This cover closes the wafer loader behind its arm's column and walls off the well into which the cassette sinks. Datum: column axis on the bench; x forward, y right, z up, in mm.
- Side walls: inner faces y ±103.5.
- Column: turning, 55 diameter.
- Front cover: 1.2 thick, top z 184.5, rear edge x 0, to lie flush and supported. Its lugs fill x 3 to 17 beyond y ±89.5.
- Bridge: top z 166, y ±56.
- Upright: rear face x -76.8, M3 threads y ±25, z 145.
- Pillars: tops z 78, M3 at x -106, y ±95.
- Platform: front edge x -84, sinks to z 88; its table ends at x -118.
- Sensor: looks up through 7 x 15 at x -85.2, y 0.
- Stage lever: 6 mm post at x -54, y 97, tilts 3 back, enters sideways.

Wiped with isopropanol. 200 a year.

At 200 a year, plain bends in 1.2 mm DC01, laser-cut and painted, need no tool of their own. One sheet forms deck, well wall and ledge, so no seam faces the sinking platform, which passes the wall at 6 mm. The ledge ends at x -112, 6 mm short of the table.

At the front the deck steps down by its own thickness. The front cover's edge lies on that step, and both tops are flush. A lip bent down from the step stands on the bridge, so a hand leaning on the joint does not bow it. The lip stops at y ±88 to leave room for the cover's lugs, and is cut away across the column. The 58 mm column hole leaves 1.5 mm round the drum.

The lever's notch is open to the right, because the post arrives sideways with the wall. The sensor's window, 8 x 18 mm, clears its lenses by 0.5 mm or more.

The part in CadQuery (millimetres):

```python
"""Rear deck."""

import math
import cadquery as cq

SIDES = (1, -1)
CLEAR = {2: 2.4, 2.5: 2.9, 3: 3.4, 4: 4.5, 5: 5.5}  # clearance holes
SHEET = 1.2
WIDTH, WALL = 215, 4
INNER = WIDTH / 2 - WALL
Z_DECK = 184.5
COVER_HALF = INNER - 0.2
X_WELL = -78
DECK_HOLE, JOGGLE_X, JOGGLE_ANGLE = 58, -0.2, 12  # the rear deck steps down under the front cover's edge
DECK_LIP, DECK_LIP_HALF, DECK_LAP = 10, 88, 2.5
Z_LEDGE, X_LEDGE = 78, -112
LEDGE_SCREWS = [(-106, s * 95) for s in SIDES]
PARTITION_SCREWS = [(s * 25, 145) for s in SIDES]  # y, z
LEVER_NOTCH = (-65, -47.5, 92.5)
PILLAR_X = X_WELL + SHEET + 4
PILLAR_T = 8
Z_BRIDGE = 160
BRIDGE_T = 6
EYE = (10.8, 31, 20)
EYE_SPACER = 3
EYE_X, EYE_WINDOW = PILLAR_X - PILLAR_T / 2 - EYE_SPACER - EYE[0] / 2, (8, 18)


def block(x0, x1, y0, y1, z0, z1):
    return (
        cq.Workplane("XY")
        .box(abs(x1 - x0), abs(y1 - y0), abs(z1 - z0))
        .translate(((x0 + x1) / 2, (y0 + y1) / 2, (z0 + z1) / 2))
    )


def round_bends(body, corners, radius):
    """Round the edges along y that pass through corners (x, z)."""
    edges = [body.edges(cq.selectors.NearestToPointSelector((x, 0, z))).val() for x, z in corners]
    return body.newObject(edges).fillet(radius)


MID, JOGGLE_RUN = SHEET / 2, SHEET / math.tan(math.radians(JOGGLE_ANGLE))
MITRE = MID * math.tan(math.radians(JOGGLE_ANGLE / 2))
JOGGLE_END = JOGGLE_X - JOGGLE_RUN

# the sheet's two sides, from the front lip to the ledge
OUTSIDE = [
    (DECK_LIP + MID, Z_BRIDGE + BRIDGE_T),
    (DECK_LIP + MID, Z_DECK - SHEET),
    (JOGGLE_X + MITRE, Z_DECK - SHEET),
    (JOGGLE_END + MITRE, Z_DECK),
    (X_WELL, Z_DECK),
    (X_WELL, Z_LEDGE + SHEET),
    (X_LEDGE, Z_LEDGE + SHEET),
]
INSIDE = [
    (DECK_LIP - MID, Z_BRIDGE + BRIDGE_T),
    (DECK_LIP - MID, Z_DECK - 2 * SHEET),
    (JOGGLE_X - MITRE, Z_DECK - 2 * SHEET),
    (JOGGLE_END - MITRE, Z_DECK - SHEET),
    (X_WELL + SHEET, Z_DECK - SHEET),
    (X_WELL + SHEET, Z_LEDGE),
    (X_LEDGE, Z_LEDGE),
]

deck = cq.Workplane("XZ").polyline(OUTSIDE + INSIDE[::-1]).close().extrude(COVER_HALF, both=True)
deck = round_bends(deck, [INSIDE[1], OUTSIDE[2], INSIDE[3], INSIDE[4], OUTSIDE[5]], SHEET)
deck = round_bends(deck, [OUTSIDE[1], INSIDE[2], OUTSIDE[3], OUTSIDE[4], INSIDE[5]], 2 * SHEET)

deck = deck.cut(
    cq.Workplane("XY", origin=(0, 0, Z_BRIDGE)).circle(DECK_HOLE / 2).extrude(Z_DECK - Z_BRIDGE)
)
deck = deck.cut(block(0, DECK_LIP + SHEET, -DECK_HOLE / 2, DECK_HOLE / 2, Z_BRIDGE, Z_DECK))
for s in SIDES:  # room for the front cover's lugs
    deck = deck.cut(block(DECK_LAP, DECK_LIP + SHEET, s * DECK_LIP_HALF, s * INNER, Z_BRIDGE, Z_DECK))
deck = deck.cut(block(*LEVER_NOTCH, INNER, Z_DECK - SHEET, Z_DECK))

ledge = cq.Workplane("XY", origin=(0, 0, Z_LEDGE))
deck = deck.cut(ledge.pushPoints(LEDGE_SCREWS).circle(CLEAR[3] / 2).extrude(SHEET))
deck = deck.cut(ledge.center(EYE_X, 0).rect(*EYE_WINDOW).extrude(SHEET).edges("|Z").fillet(2))
deck = deck.cut(
    cq.Workplane("YZ", origin=(X_WELL, 0, 0))
    .pushPoints(PARTITION_SCREWS)
    .circle(CLEAR[3] / 2)
    .extrude(SHEET)
)

result = deck
```
